Standing on the base of a linear stage, this part carries a NEMA 17 motor whose shaft is the ball screw, and also the home sensor. From its rear face, the base's top and the rail's centreline: the motor bears on the rear face with a 22 x 2 mm pilot, 27 mm up, and has four M3 threads on a 31 mm square that take 3.5 mm of screw; its screws are M3 x 16 with pan heads, 5.6 mm across and 2.4 mm high. A rail 15 x 10 mm passes beneath and locates it sideways. The base, 42 mm wide, has 4.5 mm holes 12 mm either side, 7.5 mm in. The sensor's jaws are 6 mm deep and 13.4 mm high, centred on the screw, and reach in to 12.8 mm from centre; its two M2.5 screws enter from the right side, 8 mm apart and 9 mm behind its front. Screw heads on the nut come within 16.5 mm of the rear face, and in an overrun they must not hit the sensor. Thrust is 330 N either way; 2,000 a year.

Thrust at 27 mm height bends the feet with 8,900 N mm. I make the plate 15 mm thick: two feet 13.45 mm wide then see about 9 MPa, and 1.5 mm stays free in front for the nut's screw heads. It is milled from 6061 flat bar.

The rail notch, the 22 mm pilot bore and the motor holes are cut in one set-up, because together they lay the screw along the rail. The notch is 15.1 mm wide, so one flank can be pushed against the rail.

Four counterbores, 6 mm across and 2.5 mm deep, sink the motor screws' heads below the front face. A pocket open to the right side, 14.2 mm high and 6.8 mm deep, takes the sensor's jaws. The sensor's threads are placed so that it sits 0.5 mm behind the face, and the plate takes an overrun. The pocket starts 12.2 mm from centre, which leaves 1.2 mm of metal to the pilot bore, and 0.9 mm at its chamfered mouth. Two M4 threads, 7 mm deep, fix the plate from below.

The part in FreeCAD (millimetres):

```python
"""Motor plate."""

import math
import FreeCAD as App
import Part
from FreeCAD import Vector

EDGE, HOLE_EDGE = 0.3, 0.2  # chamfers on milled edges and on the mouths of screw holes
CLEAR = {1.6: 1.8, 2: 2.4, 2.5: 2.9, 3: 3.4, 4: 4.5}  # clearance holes by thread
PITCH = {1.6: 0.35, 2: 0.4, 2.5: 0.45, 3: 0.5, 4: 0.7}  # coarse threads
TAP_RUN_OUT = 3  # pitches of drilled hole under a blind thread
DRILL_POINT = 140
M3_SINK = 6
WIDTH = 42
FOOT_SPAN = 24
FOOT_THREAD = 7
AXIS_H = 27  # screw above the rail seat
RAIL_W = 15
RAIL_H = 10
NOTCH_W, NOTCH_H, RELIEF_D = RAIL_W + 0.1, RAIL_H + 0.2, 3.3
PLATE_T, PLATE_H, PLATE_R = 15, AXIS_H + WIDTH / 2, 4
NEMA_SQUARE = 31
PILOT_D = 22
MOTOR_SINK_DEPTH = 2.5
POCKET_X, POCKET_H, POCKET_DEPTH, POCKET_R = 12.2, 14.2, 6.8, 1.6  # takes the sensor's jaws
SENSOR_SCREW_Y, SENSOR_SCREW_SPAN, SENSOR_THREAD = 9, 8, 5
SENSOR_RECESS = 0.5  # behind the plate's face, so that an overrun ends on the plate


def grid(across, along):
    return [(i * across / 2, j * along / 2) for i, j in ((-1, -1), (1, -1), (1, 1), (-1, 1))]


def lean(height, draft):
    return height * math.tan(math.radians(draft))


def drill_depth(size, thread):
    return thread + TAP_RUN_OUT * PITCH[size]


def polygon_face(points):
    return Part.Face(Part.makePolygon(points + points[:1]))


def turned(*profile):
    """A solid of revolution about z from (diameter, z) corners."""
    face = polygon_face([Vector(d / 2, 0, z) for d, z in profile])
    return face.revolve(Vector(0, 0, 0), Vector(0, 0, 1), 360)


def tapped(size, thread):
    """A blind tapped hole, running down from z = 0."""
    core, depth = size - PITCH[size], drill_depth(size, thread)
    return turned((0, 0), (size + 2 * HOLE_EDGE, 0), (size, -HOLE_EDGE), (size, -thread),
                  (core, -thread), (core, -depth), (0, -depth - lean(core / 2, 90 - DRILL_POINT / 2)))


def placed(shape, position, axis, angle):
    return shape.transformed(App.Placement(position, App.Rotation(axis, angle)).toMatrix())


def end_edges(part, thickness):
    """The outlines of a part's two end faces."""
    return [e for e in part.Edges if abs(e.CenterOfMass.z + thickness / 2) > thickness / 4]


RELIEFS = [(side * RAIL_W / 2, RAIL_H) for side in (-1, 1)]
MOTOR_HOLES = grid(NEMA_SQUARE, NEMA_SQUARE)


def upright(outline, thickness):
    """The plate's blank: the foot on y = 0, the front face on z = 0, the rear face on z = -thickness, the rail's notch and two M4."""
    blank = outline.extrude(Vector(0, 0, -thickness))
    blank = blank.makeChamfer(EDGE, end_edges(blank, thickness))

    x = NOTCH_W / 2
    notch = polygon_face([
        Vector(-x - EDGE, 0, 0), Vector(x + EDGE, 0, 0), Vector(x, EDGE, 0),
        Vector(x, NOTCH_H, 0), Vector(-x, NOTCH_H, 0), Vector(-x, EDGE, 0),
    ]).extrude(Vector(0, 0, -thickness))
    blank = blank.cut(notch)
    for rx, ry in RELIEFS:
        blank = blank.cut(Part.makeCylinder(RELIEF_D / 2, thickness, Vector(rx, ry, -thickness)))

    # breaks the notch's rear edges
    lead_in = polygon_face([
        Vector(-x - EDGE, 0, -thickness), Vector(x + EDGE, 0, -thickness),
        Vector(x, 0, EDGE - thickness), Vector(-x, 0, EDGE - thickness),
    ]).extrude(Vector(0, RAIL_H, 0))
    blank = blank.cut(lead_in)

    for side in (-1, 1):
        position = Vector(side * FOOT_SPAN / 2, 0, -thickness / 2)
        blank = blank.cut(placed(tapped(4, FOOT_THREAD), position, Vector(1, 0, 0), 90))
    return blank


def through_bore(d, thickness):
    """A bore down from z = 0 with a lead-in at both ends."""
    mouth = d + 2 * EDGE
    return turned((0, 0), (mouth, 0), (d, -EDGE), (d, EDGE - thickness), (mouth, -thickness), (0, -thickness))


def motor_plate_outline():
    x, y, r = WIDTH / 2, PLATE_H, PLATE_R
    k = r * (1 - math.sqrt(0.5))  # from the square corner to the middle of its arc, along x and y
    return Part.Face(Part.Wire([
        Part.LineSegment(Vector(-x, 0, 0), Vector(x, 0, 0)).toShape(),
        Part.LineSegment(Vector(x, 0, 0), Vector(x, y - r, 0)).toShape(),
        Part.Arc(Vector(x, y - r, 0), Vector(x - k, y - k, 0), Vector(x - r, y, 0)).toShape(),
        Part.LineSegment(Vector(x - r, y, 0), Vector(r - x, y, 0)).toShape(),
        Part.Arc(Vector(r - x, y, 0), Vector(k - x, y - k, 0), Vector(-x, y - r, 0)).toShape(),
        Part.LineSegment(Vector(-x, y - r, 0), Vector(-x, 0, 0)).toShape(),
    ]))


plate = upright(motor_plate_outline(), PLATE_T)
plate = plate.cut(through_bore(PILOT_D, PLATE_T).translated(Vector(0, AXIS_H, 0)))  # NEMA 17 pilot, H7

motor_hole = turned((0, 0), (M3_SINK + 2 * HOLE_EDGE, 0), (M3_SINK, -HOLE_EDGE), (M3_SINK, -MOTOR_SINK_DEPTH),
                    (CLEAR[3], -MOTOR_SINK_DEPTH), (CLEAR[3], -PLATE_T), (0, -PLATE_T))
for x, y in MOTOR_HOLES:
    plate = plate.cut(motor_hole.translated(Vector(x, AXIS_H + y, 0)))

pocket = Part.makeBox(WIDTH / 2, POCKET_H, POCKET_DEPTH, Vector(POCKET_X, AXIS_H - POCKET_H / 2, -POCKET_DEPTH))
pocket = pocket.makeFillet(POCKET_R, [e for e in pocket.Edges
                                      if e.CenterOfMass.x < POCKET_X + 0.01 and abs(e.CenterOfMass.y - AXIS_H) > 1])
plate = plate.cut(pocket)

for side in (-1, 1):
    position = Vector(WIDTH / 2, AXIS_H + side * SENSOR_SCREW_SPAN / 2, -SENSOR_RECESS - SENSOR_SCREW_Y)
    plate = plate.cut(placed(tapped(2.5, SENSOR_THREAD), position, Vector(0, 1, 0), 90))

result = plate
Part.show(result)
```
